Please design the metal body of a US size 6 finger ring: a crescent moon with a face in profile, carrying 16 diamonds. 2,000 a year.

Datum: bore centre, Y along the finger, Z up. The bore is 16.5 mm.

Fifteen 1.0 mm brilliants sit on a 5.2 mm radius about X 3.1, Y 0, from 99.5° to 274.5° (from +X toward +Y) in 12.5° steps, girdle undersides at Z 9.75. The eye, 1.2 mm, is at X 0.85, Y 2.45, Z 10.0. All tables face up and span 55% of the diameter; girdles are 4% of it thick, the main crown facets slope 35°, pavilions 41 to 42.5°.

Limits: moon 13 mm along Y, top at Z 10.75; band 1.25 mm wide and thick between the fingers.

Loads: 10 N down on the moon's middle, 10 N on a horn, outward or along Y, 5 N behind any stone.

It meets sweat daily, must be gold-coloured throughout, and its metal may cost 5 euros at most.

Five euros of metal rules out gold, and colour right through rules out plating. That leaves a gold-coloured alloy soft enough to work over stones: phosphor bronze, lost wax cast in one piece, since milling would turn most of a block into chips. Daily sweat will brown it and can leave green on the finger; a polish brings the colour back, so a care note must go with each ring.

The band is 1.25 mm square with rounded corners, and runs on behind the moon as a closed hoop. It swells to 1.55 by 1.4 mm there. All tables face up, so the pilot holes run parallel. The two over the band stay blind, to avoid notching it.

The row sits on a ledge at Z 9.75. Thirty-two beads of 0.44 mm put four over each stone. The eye is sunk flush under a 0.06 mm lip. Every seat is a 90° cone, which bears close under the girdle. The model shows beads and lip as they lie after setting, 0.05 to 0.08 mm over the stones; cast like that, no stone would go in. For the wax, open the seats (closed=False) and make the beads 0.05 mm taller (BEAD_RISE 0.2).

The horns end blunt, to fill in casting and catch less. The outward pull needs a test; 10 N along Y will bend a band this thin. With the band held at its sides, 8.9 mm below the horn, that pull makes 89 N·mm; even shared equally by both sides it comes to 240 MPa in a band 1.1 mm square, and cast phosphor bronze yields at about 130. So the band has the full 1.25 mm that the limit allows, which brings the pull down to 157 MPa, still too much. Shared so, it takes a band at least 1.35 mm square; the side nearer the horn takes more than half, and at 1.8 mm square it could carry the whole pull alone, at about 110 MPa. At 1.25 mm one side alone would see 313 MPa, more than a casting soft enough to set will bear. The pull and the limit can't both be met, so the lead engineer must choose which of the two gives way before any ring is cast.

The model, in build123d:

```python
"""Ring, as it is once the stones are set: beads and lip already closed."""

from functools import cache
from math import cos, exp, pi, radians, sin, sqrt, tan, tanh
from build123d import *

BORE = 16.5  # US ring size 6
BAND_WIDTH = 1.25  # this and the thickness are the most allowed between the fingers
BAND_THICK = 1.25
BAND_ROUND = 0.4
BORE_ROUND = 0.2
FLARE = 0.15  # the band swells by this, outward and to each side, where it runs into the moon
FLARE_FROM, FLARE_TO = 22, 14  # degrees from the top
MOON_SHIFT = 3.1  # centres the cheek on the band
MOON_LIFT = 0.1  # the back is flat and the band runs on behind it
MOON = Pos(MOON_SHIFT, 0, BORE / 2 + MOON_LIFT)
MOON_R = 5.8
HORN_ANGLE = 38
UPPER_HORN = [(3.95, 3.15), (3.1, 3.75), (2.2, 4.25), (1.3, 4.4)]
BROW = [(0.4, 4.25), (-0.4, 3.85), (-1.0, 3.25), (-1.2, 2.55)]
NOSE = [(-1.0, 1.8), (-0.55, 1.05), (-0.1, 0.4), (-0.3, -0.15)]
CHIN = [(-0.6, -0.7), (-0.7, -1.4), (-0.75, -2.3), (-0.45, -3.15), (0.3, -3.75)]
LOWER_HORN = [(1.3, -4.15), (2.2, -4.15), (3.1, -3.75), (3.95, -3.15)]
PROFILE = UPPER_HORN + BROW + NOSE + CHIN + LOWER_HORN
CHEEK_HIGH = 1.95
TIP_HIGH = 1.1
TAPER = 5.5  # length over which each horn falls to its tip
TIP_ROUND = 0.7
DOME = 0.03  # rise of the cheek for each mm of its width
SHOULDER = 0.5
BACK_ROUND = 0.25
BACK_STOCK = 0.05  # taken off the loft to leave the back flat
RIBS = 150
RELIEF = [
    ((-1.2, 2.55), -0.3, 1.1),  # brow, flat round the eye
    ((-0.4, 0.85), 0.2, 0.6),  # nose, falling to the band
    ((-0.3, -0.15), 0.3, 0.2),  # crease under the nose
    ((-0.65, -0.9), -0.15, 0.7),  # lips
    ((-0.6, -0.8), 0.4, 0.2),  # mouth
    ((-0.7, -1.45), 0.45, 0.2),  # crease under the lower lip
    ((-0.75, -2.1), 0.25, 0.25),  # chin
]
STONE = 1.0
STONES = 15
ROW_R = 5.2
ROW_START = 99.5
ROW_STEP = 12.5
LEDGE_HIGH = 1.4
LEDGE_R = 4.4  # the wall's foot leaves the beading tool 0.25 behind the inner beads
LEDGE_SLOPE = 12
LEDGE_PAST = 11.5  # degrees from the end stones to the steps at the horns
LEDGE_ROUND = 0.15  # its outer edge
STEP_HIGH, STEP_RUN = 0.6, 6  # the rounded steps: mm up, degrees along
BEAD = 0.44
BEAD_ROWS = (4.87, 5.52)  # radius of the inner and outer row
BEAD_RISE = 0.15  # ledge to the middle of a bead
BEAD_ROOT = 0.3
EYE = 1.2
EYE_AT = Vector(-2.25, 2.45, 1.65)
LIP = 0.06  # reach of the burnished lip over the girdle
PILOTS = {STONE: 0.5, EYE: 0.75}  # drill for each size of stone
BLIND_DEEP = 0.8  # the two pilots over the band
DRILL_POINT = 118
GIRDLE = 0.04
BEZEL = 35


def polar(radius, angle, z=0):
    return Vector(radius * cos(radians(angle)), radius * sin(radians(angle)), z)


ROW = [polar(ROW_R, ROW_START + i * ROW_STEP, LEDGE_HIGH) for i in range(STONES)]
SEATS = [(at, STONE) for at in ROW] + [(EYE_AT, EYE)]


def rib(outer, inner, high, size):
    """The moon's section from its outer curve to its profile: flat back, round shoulders, domed top."""
    across = inner - outer
    half = across.length / 2
    wall = high - DOME * across.length
    shoulder = SHOULDER * tanh(0.95 * half / SHOULDER)  # the narrow horns become fully round
    relief = sum(more * exp(-((inner - at).length / wide) ** 2) for at, more, wide in RELIEF)
    with BuildSketch() as section:
        with BuildLine():
            Polyline((-half, wall), (-half, -BACK_STOCK), (half, -BACK_STOCK), (half, wall))
            ThreePointArc((half, wall), (0, high), (-half, wall))
        make_face()
        fillet(section.vertices().sort_by_distance((-half, wall))[0], shoulder)
        fillet(section.vertices().sort_by_distance((half, wall))[0], shoulder + relief)
        fillet(section.vertices().group_by(Axis.Y)[0], BACK_ROUND)
        scale(by=size, about=(0, BACK_ROUND, 0))
    return Plane((outer + inner) / 2, x_dir=across, z_dir=(across.Y, -across.X, 0)) * section.face()


def ledge():
    """Room for the stone row: a sloping wall toward the cheek, a rounded outer edge, and a rounded step at each horn."""
    start, span = ROW_START - LEDGE_PAST, (STONES - 1) * ROW_STEP + 2 * LEDGE_PAST
    edge = MOON_R + 0.02  # the round runs out in the outer wall
    with BuildSketch() as section:
        with Locations((0, LEDGE_HIGH)):
            Polygon((LEDGE_R, 0), (edge, 0), (edge, -1), (edge + 1, -1), (edge + 1, 1), (LEDGE_R - tan(radians(LEDGE_SLOPE)), 1), align=None)
        fillet(section.vertices().sort_by_distance((edge, LEDGE_HIGH))[0], LEDGE_ROUND)
    face = Plane.XZ * section.face()
    with BuildPart() as room:
        revolve(face.rotate(Axis.Z, start), Axis.Z, span)
        for end, way in ((start, -1), (start + span, 1)):
            loft([Pos(0, 0, STEP_HIGH * t * (2 - t)) * face.rotate(Axis.Z, end + way * STEP_RUN * t * (1 + t) / 2) for t in (0, 0.25, 0.5, 0.75, 1)])
    return room.part


def moon():
    """The crescent, lofted from horn to horn, with the ledge for the stones."""
    with BuildLine():
        outer = CenterArc((0, 0), MOON_R, HORN_ANGLE, 360 - 2 * HORN_ANGLE)
        inner = Spline(PROFILE)
    ribs = []
    for i in range(1, RIBS):  # the ribs crowd and shrink at the tips to round them
        t = (1 - cos(pi * i / RIBS)) / 2
        from_tip = min(t, 1 - t) * outer.length
        high = CHEEK_HIGH - (CHEEK_HIGH - TIP_HIGH) * max(0, 1 - from_tip / TAPER) ** 2.5
        size = sqrt(1 - max(0, 0.95 - from_tip / TIP_ROUND) ** 2)
        ribs.append(rib(outer @ t, inner @ t, high, size))
    room = ledge()
    with BuildPart() as crescent:
        loft(ribs)
        split(bisect_by=Plane.XY)
        add(room, mode=Mode.SUBTRACT)
    return MOON * crescent.part


def band_section(angle):
    """The band's section, so many degrees from the top."""
    t = min(1, (FLARE_FROM - abs(angle)) / (FLARE_FROM - FLARE_TO))
    swell = FLARE * t * t * (3 - 2 * t)
    with BuildSketch() as section:
        with Locations((0, BORE / 2)):
            Rectangle(BAND_WIDTH + 2 * swell, BAND_THICK + swell, align=(Align.CENTER, Align.MIN))
        fillet(section.vertices().group_by(Axis.Y)[-1], BAND_ROUND + swell)
        fillet(section.vertices().group_by(Axis.Y)[0], BORE_ROUND)
    return (Plane.YZ * section.face()).rotate(Axis.Y, angle)


@cache
def body():
    """Band and moon, before the beads and seats."""
    head, sections = moon(), [band_section(angle) for angle in range(-FLARE_FROM, FLARE_FROM + 1)]
    with BuildPart() as ring:
        revolve(sections[-1], Axis.Y, 360 - 2 * FLARE_FROM)
        loft(sections)
        add(head)
    return ring.part


def beads(rise):
    """Round-topped posts, rooted in the ledge: a pair in each gap of the row and at both ends."""
    with BuildPart() as posts:
        for radius in BEAD_ROWS:
            with Locations((0, 0, LEDGE_HIGH + rise)):
                with PolarLocations(radius, STONES + 1, ROW_START - ROW_STEP / 2, STONES * ROW_STEP, endpoint=True):
                    Cylinder(BEAD / 2, rise + BEAD_ROOT, align=(Align.CENTER, Align.CENTER, Align.MAX))
                    Sphere(BEAD / 2, arc_size1=0, align=(Align.CENTER, Align.CENTER, Align.MIN))
    return MOON * posts.part


def pilot_depth(at):
    """From the girdle: through the moon, or blind where the band lies behind."""
    return BLIND_DEEP if abs(at.Y) < BAND_WIDTH else at.Z + 0.5


def seat(at, size, closed=True):
    """Room for a stone: pilot hole, 90 degree bearing, and the metal over the crown or still open."""
    r, girdle, crown = size / 2, GIRDLE * size, tan(radians(BEZEL))
    pilot, depth = PILOTS[size] / 2, pilot_depth(at)
    if not closed:
        above = [(r, 1), (0, 1)]
    elif size == EYE:
        above = [(r, girdle), (r - LIP, girdle + LIP * crown), (r, 0.4), (0, 0.4)]
    else:
        above = [(r, girdle), (0, girdle + r * crown)]
    with BuildPart() as room:
        with BuildSketch(Plane.XZ):
            Polygon((0, -depth - pilot / tan(radians(DRILL_POINT / 2))), (pilot, -depth), (pilot, pilot - r), (r, 0), *above, align=None)
        revolve(axis=Axis.Z)
    return MOON * Pos(at) * room.part


casting, posts, seats = body(), beads(BEAD_RISE), [seat(at, size) for at, size in SEATS]
with BuildPart() as ring:
    add(casting)
    add(posts)
    add(seats, mode=Mode.SUBTRACT)

result = ring.part
```
